The front half of a robot's round base must protect the sensors without blinding them.

Origin: floor, on the robot's axis; y forward, z up.

1. Outside radius 249 at z 28, 253 at z 42, 257.5 at z 132, 258 at the top. The rear half ends at y 0.
2. Deck top at z 220, with M4 threads at (±120, 203).
3. Bottom plate underside at z 33, with M4 threads at (±184, 142) and (0, 238.5).
4. A top cover seals on a 4 × 3 mm foam strip at radius 253, underside at z 234.
5. Upper lidar at (0, 195): a 54 mm square body hangs from the deck down to z 198, and a 44 mm dome below it down to z 172. It scans at z 180 and must see a little more than the front half circle.
6. Low lidar at (0, 213), scanning at z 65, at least 140° wide.
7. Two depth cameras look out through one infrared pane at z 126. Its face fits a 190 × 28 mm opening; its flange, 197 × 35 mm, lies behind the wall.

It meets kicks, mopping and spills. Yearly need: 2,000.

I mould it in PC-ABS with a 3 mm wall and draw it forward, the direction in which all the sensors look.

The upper lidar needs the widest view. A 23 mm slot cuts the wall everywhere ahead of y 150, which gives about 204° from the dome. A slot that long would leave the upper rim loose, so I line it with a floor, roof and back wall that tie both parts together and keep most water out. The slot opens by 1.5° a side for the mould. A notch in its roof and back wall lets the shell slide past the hanging dome.

The low lidar gets a plain slot of 170 × 12 mm, about 145° wide. The cameras' opening has 8 mm corners, and the pane is glued in from behind.

Two upper tabs are screwed to the deck. Three lower ones float on screw shoulders in 5.8 mm holes, so the plastic can grow. These holes lie across the draw, so the mould needs a core pin for each, on a slide that pulls downward. A 0.9 mm ridge on the top edge squeezes the cover's foam by 30%.

The model, in FreeCAD:

```python
"""Front shell. With openings for both lidars and the depth cameras"""

import math
import FreeCAD as App
import Part
from FreeCAD import Vector

GAP = 0.3  # between mouldings
CLEAR = {3: 3.4, 4: 4.5, 5: 5.5, 6: 6.6}  # ISO 273 clearance holes
BASE_R, BASE_TOP, BASE_WALL, RIM_ROUND = 258, 240, 3, 5
SKIRT_R, SKIRT_Z, KNEE_R, KNEE_Z, CREASE_R, CREASE_Z = 249, 28, 253, 42, 257.5, 132
SHELL_TOP = BASE_TOP - RIM_ROUND - 1  # the top cover reaches out over the shells, so that spills run off outside
LEDGE_R = 248
RIDGE_R = 253
RIDGE_H = 0.9
SLOT_Y, SLOT_Z, SLOT_H = 150, 180, 23  # lidar slot
LOW_SLOT_W, LOW_SLOT_H, LOW_SLOT_Z = 170, 12, 65
WINDOW_W, WINDOW_H, WINDOW_ROUND, WINDOW_Z = 190, 28, 8, 126
LOW_TABS, HIGH_TABS = [(-184, 142), (0, 238.5), (184, 142)], [(-120, 203), (120, 203)]  # of each shell
TAB_W, TAB_LAND, TAB_DRAFT, TAB_NOSE, TAB_LEAD = 18, 5.5, 0.5, 5, 1.5  # each ends in a ramp
TAB_PIN_L = 5
TAB_PIN_HOLE = 5.8
PLATE_Z = 33
PLATE_T = 6
DECK_Z = 214
DECK_TOP = DECK_Z + PLATE_T
LIDAR_Y = 195
WALL = 2.5


def tan(angle):
    return math.tan(math.radians(angle))


def across(y):
    """The plane at y with the product's x and z as its axes; it looks to the rear."""
    return App.Placement(Vector(0, y, 0), App.Rotation(Vector(1, 0, 0), 90))


def rounded(points, plane):
    """A polygon through (x, y, corner radius)."""
    corners = [Vector(x, y, 0) for x, y, radius in points]
    starts, ends, edges = [], [], []
    for i, (x, y, radius) in enumerate(points):
        corner = corners[i]
        back = (corners[i - 1] - corner).normalize()
        ahead = (corners[(i + 1) % len(corners)] - corner).normalize()
        half = back.getAngle(ahead) / 2
        reach = radius / math.tan(half)
        starts.append(corner + back * reach)
        if ends:
            edges.append(Part.LineSegment(ends[-1], starts[-1]).toShape())
        ends.append(corner + ahead * reach)
        if radius:
            middle = corner + (back + ahead).normalize() * (radius / math.sin(half) - radius)
            edges.append(Part.Arc(starts[-1], middle, ends[-1]).toShape())
    edges.append(Part.LineSegment(ends[-1], starts[0]).toShape())
    face = Part.Face(Part.Wire(edges))
    face.Placement = plane
    return face


def both_sides(points):
    return [*points, *[(-x, *rest) for x, *rest in points[::-1]]]


def drum(inset=0):
    """The base's outer body, or what lies inset inside it."""
    profile = rounded([(0, SKIRT_Z, 0), (SKIRT_R - inset, SKIRT_Z, 0), (KNEE_R - inset, KNEE_Z, 40), (CREASE_R - inset, CREASE_Z, 0),
                       (BASE_R - inset, BASE_TOP, 0), (0, BASE_TOP, 0)], across(0))
    return profile.revolve(Vector(0, 0, 0), Vector(0, 0, 1), 360)


def shell_tab(ramp):
    """ramp: 1 on a low tab, whose nose slopes on top, -1 on a high one."""
    tip = -TAB_LAND - TAB_NOSE
    sections = []
    for y in (tip, tip + 55):
        x = TAB_W / 2 + (y - tip) * tan(TAB_DRAFT)
        z = WALL / 2 + y * tan(TAB_DRAFT)
        sections.append(Part.makePolygon([Vector(-x, y, -z), Vector(x, y, -z), Vector(x, y, z), Vector(-x, y, z)], True))
    tab = Part.makeLoft(sections, True, True)

    nose = Part.Face(Part.makePolygon([
        Vector(-TAB_W, tip, ramp * (WALL / 2 - TAB_LEAD)),
        Vector(-TAB_W, -TAB_LAND, ramp * WALL / 2),
        Vector(-TAB_W, tip, ramp * WALL / 2),
    ], True))
    tab = tab.cut(nose.extrude(Vector(2 * TAB_W, 0, 0)))

    if ramp > 0:
        hole = Part.makeCylinder(TAB_PIN_HOLE / 2, 2 * WALL, Vector(0, 0, -WALL))
    else:
        r = CLEAR[4] / 2
        left, right = Vector(-r, 0, -WALL), Vector(r, 0, -WALL)
        mouth = Part.makePolygon([left, Vector(-r - 0.4, tip, -WALL), Vector(r + 0.4, tip, -WALL), right])
        end = Part.Arc(right, Vector(0, r, -WALL), left).toShape()
        hole = Part.Face(Part.Wire(mouth.Edges + [end])).extrude(Vector(0, 0, 2 * WALL))
    return tab.cut(hole)


def shell_tabs():
    """A shell hangs on the deck by its high tabs. The low ones pass 1.25 under the bottom plate and float on their screws' shoulders"""
    body = drum(BASE_WALL / 3)
    result = []
    for tabs, z, ramp in ((LOW_TABS, PLATE_Z - TAB_PIN_L / 2, 1), (HIGH_TABS, DECK_TOP + WALL / 2, -1)):
        for x, y in tabs:
            result.append(shell_tab(ramp).translated(Vector(x, y, z)).common(body))
    return result


def half_shell():
    """The front half of the drum's wall, with a ledge for the top cover's seal."""
    wall = BASE_R - BASE_WALL / 2
    size = 4 * BASE_R
    below = Part.makeBox(size, size, SHELL_TOP, Vector(-size / 2, -size / 2, 0))
    front = Part.makeBox(size, size / 2, BASE_TOP, Vector(-size / 2, GAP / 2, 0))
    shell = drum().cut(drum(BASE_WALL)).common(below)
    # its flanks lead in under the seal and shed water
    ledge = Part.Face(Part.makePolygon([
        Vector(BASE_R - GAP, 0, SHELL_TOP),
        Vector(RIDGE_R, 0, SHELL_TOP + RIDGE_H),
        Vector(LEDGE_R, 0, SHELL_TOP),
        Vector(LEDGE_R, 0, SHELL_TOP - 1.5),
        Vector(wall, 0, SHELL_TOP - 3),
    ], True)).revolve(Vector(0, 0, 0), Vector(0, 0, 1), 360)
    return shell.fuse(ledge).common(front).fuse(shell_tabs()).removeSplitter()


def lidar_slot(grow=0):
    """The gap through which the upper lidar scans"""
    half, depth = SLOT_H / 2 + grow, 120
    side = App.Placement(Vector(-BASE_R, 0, 0), App.Rotation(Vector(1, 1, 1), 120))  # y and z as its axes
    profile = rounded([(SLOT_Y - grow, SLOT_Z - half, 1 + grow), (SLOT_Y + depth, SLOT_Z - half - depth * tan(1.5), 0),
                       (SLOT_Y + depth, SLOT_Z + half + depth * tan(1.5), 0), (SLOT_Y - grow, SLOT_Z + half, 1 + grow)], side)
    return profile.extrude(Vector(2 * BASE_R, 0, 0))


def lidar_notch():
    level = App.Placement(Vector(0, 0, SLOT_Z - 10), App.Rotation())
    profile = rounded(both_sides([(29, SLOT_Y - 10, 0), (25, LIDAR_Y + 26, 24)]), level)
    return profile.extrude(Vector(0, 0, SLOT_H + 10))


def window():
    low, high = WINDOW_Z - WINDOW_H / 2, WINDOW_Z + WINDOW_H / 2
    profile = rounded(both_sides([(WINDOW_W / 2, low, WINDOW_ROUND), (WINDOW_W / 2, high, WINDOW_ROUND)]), across(BASE_R + 2))
    return profile.extrude(Vector(0, -35, 0))


def low_slot():
    y, r = BASE_R + 2, LOW_SLOT_H / 2
    x = LOW_SLOT_W / 2 - r
    low, high = LOW_SLOT_Z - r, LOW_SLOT_Z + r
    profile = Part.Wire([
        Part.LineSegment(Vector(-x, y, low), Vector(x, y, low)).toShape(),
        Part.Arc(Vector(x, y, low), Vector(x + r, y, LOW_SLOT_Z), Vector(x, y, high)).toShape(),
        Part.LineSegment(Vector(x, y, high), Vector(-x, y, high)).toShape(),
        Part.Arc(Vector(-x, y, high), Vector(-x - r, y, LOW_SLOT_Z), Vector(-x, y, low)).toShape(),
    ])
    return Part.Face(profile).extrude(Vector(0, -35, 0))


p = half_shell()
p = p.fuse(lidar_slot(BASE_WALL).common(drum(BASE_WALL / 3)))
for opening in (lidar_slot(), lidar_notch(), window(), low_slot()):
    p = p.cut(opening)

result = p.removeSplitter()
Part.show(result)
```
